Design the cross batten that ties together the top of a children's picnic table at each end and joins it to the legs.

Take the centre of the table's width, at the underside of the top, as datum. Four boards, each 115 mm wide, have their middles at 61.5 and 184.5 mm either side. Each has two 3 mm pilots, 30 deep, 20 mm either side of its middle. Two legs, 35 mm thick, lie against the outboard face. An M8 x 70 bolt comes through each, 102 mm out and 54 mm down. Its washer and nut take 10.7 mm, and nothing may stand proud inboard, where knees go.

The fold-up seats lean on the batten's ends, 240 mm out and 27.5 mm down. For thigh room, nothing may hang lower than 68 mm within 75 mm of the top's edge, which is 242 mm out.

An adult on a corner puts 1,150 N on one batten. Outdoor use; 4,000 a year.

The bolts want depth and the thighs want room, so the depth changes along the length. The batten is pine, 35 x 86 x 480 mm. Behind the legs the full 86 leaves 32 mm of wood below each bolt. From 155 mm outward the ends are cut to 40 mm, with a 45-degree slope between. The seats still meet a full end face.

The worst section is at the inner screw hole in the shallow end, 77 mm from the load. With 25 mm of width left by the counterbore, 1,150 N gives about 13 MPa, which pine takes.

The bolt passes 35 mm of leg and 22 of batten. A recess 13 deep holds the washer, nut and tip level with the face, and its 22 mm diameter admits a socket.

Saw and router make the outline and bolt holes. A jig then drills eight 5 mm screw holes with 10 mm counterbores, so that 60 mm screws enter the boards by 30.

The model, in FreeCAD:

```python
"""Top batten. Lies along x, centred on the origin, with its inboard face toward -y.

The brief's datum is the middle of its top face, at z = 43. TOP_Z, TOP_BATTEN_Z and TOP_BOLT count up from the floor.
"""

from math import radians, tan
import FreeCAD as App
import Part
from FreeCAD import Vector

HEIGHT = 600
BOARD_W = 115
BOARD_T = 42
BOARD_GAP = 8
BOARD_PITCH = BOARD_W + BOARD_GAP
TOP_Z = HEIGHT - BOARD_T
TOP_BOARD_X = [(i - 1.5) * BOARD_PITCH for i in range(4)]
FRAME_T, FRAME_R = 35, 5
BEARER_H = 86
TOP_BATTEN_L, NOSE_H = 480, 40  # the batten's ends, or noses, carry the outer boards
TOP_BATTEN_H, NOSE_X, NOSE_R = BEARER_H, 155, 10  # behind the legs it deepens at 45 degrees to its full section
TOP_BATTEN_Z = TOP_Z - TOP_BATTEN_H / 2
NOSE_Z, NOSE_DROP = TOP_BATTEN_H / 2 - NOSE_H, TOP_BATTEN_H - NOSE_H
TOP_BOLT = (102, 504)  # in the middle of the leg, over 7 d from its end
BOLT_HOLE = 9
RECESS_D, FRAME_RECESS = 22, 13  # takes a 13 mm socket, depth
SCREW_HEAD_D = 9
SCREW_HOLE = 5
COUNTERBORE_D, DRILL_ANGLE = 10, 118  # the head beds into the cone that the drill leaves
CONE_H = (COUNTERBORE_D - SCREW_HOLE) / 2 / tan(radians(DRILL_ANGLE / 2))
SCREW_GRIP = 30
SCREW_SEAT = SCREW_GRIP - (SCREW_HEAD_D - SCREW_HOLE) / 2 + CONE_H
TOP_SCREWS = [-20, 20]  # from the middle of a board
SIDES = (-1, 1)
TOP_BATTEN_BOLTS = [(s * TOP_BOLT[0], TOP_BOLT[1] - TOP_BATTEN_Z) for s in SIDES]
TOP_BATTEN_HOLES = [(board + x, 0) for board in TOP_BOARD_X for x in TOP_SCREWS]
INBOARD_FACE = -FRAME_T / 2  # of the batten


def screw_holes(body, points):
    seat = TOP_BATTEN_H / 2 - SCREW_SEAT
    profile = Part.makePolygon([
        Vector(0, 0, -TOP_BATTEN_H),
        Vector(COUNTERBORE_D / 2, 0, -TOP_BATTEN_H),
        Vector(COUNTERBORE_D / 2, 0, 0),
        Vector(SCREW_HOLE / 2, 0, CONE_H),
        Vector(SCREW_HOLE / 2, 0, TOP_BATTEN_H),
        Vector(0, 0, TOP_BATTEN_H),
        Vector(0, 0, -TOP_BATTEN_H),
    ])
    hole = Part.Face(profile).revolve(Vector(0, 0, 0), Vector(0, 0, 1), 360)
    return body.cut([hole.translated(Vector(x, y, seat)) for x, y in points])


def recessed_holes(body, points, recess):
    for x, z in points:
        start = Vector(x, INBOARD_FACE, z)
        body = body.cut(Part.makeCylinder(BOLT_HOLE / 2, FRAME_T, start, Vector(0, 1, 0)))
        body = body.cut(Part.makeCylinder(RECESS_D / 2, recess, start, Vector(0, 1, 0)))
    return body


end, edge = TOP_BATTEN_L / 2, -TOP_BATTEN_H / 2
outline = [(end, NOSE_Z), (NOSE_X, NOSE_Z), (NOSE_X - NOSE_DROP, edge), (end, edge), (end, NOSE_Z)]
notch = Part.Face(Part.makePolygon([Vector(x, -FRAME_T, z) for x, z in outline])).extrude(Vector(0, 2 * FRAME_T, 0))
corner = Vector(NOSE_X, 0, NOSE_Z)
notch = notch.makeFillet(NOSE_R, [e for e in notch.Edges if e.CenterOfMass.distanceToPoint(corner) < 0.001])

batten = Part.makeBox(
    TOP_BATTEN_L, FRAME_T, TOP_BATTEN_H, Vector(-TOP_BATTEN_L / 2, -FRAME_T / 2, -TOP_BATTEN_H / 2)
)
batten = batten.makeFillet(FRAME_R, [e for e in batten.Edges if e.BoundBox.XLength > 1])
batten = batten.cut(notch)
batten = batten.cut(notch.mirror(Vector(0, 0, 0), Vector(1, 0, 0)))
batten = recessed_holes(batten, TOP_BATTEN_BOLTS, FRAME_RECESS)
batten = screw_holes(batten, TOP_BATTEN_HOLES)

result = batten.removeSplitter()
Part.show(result)
```
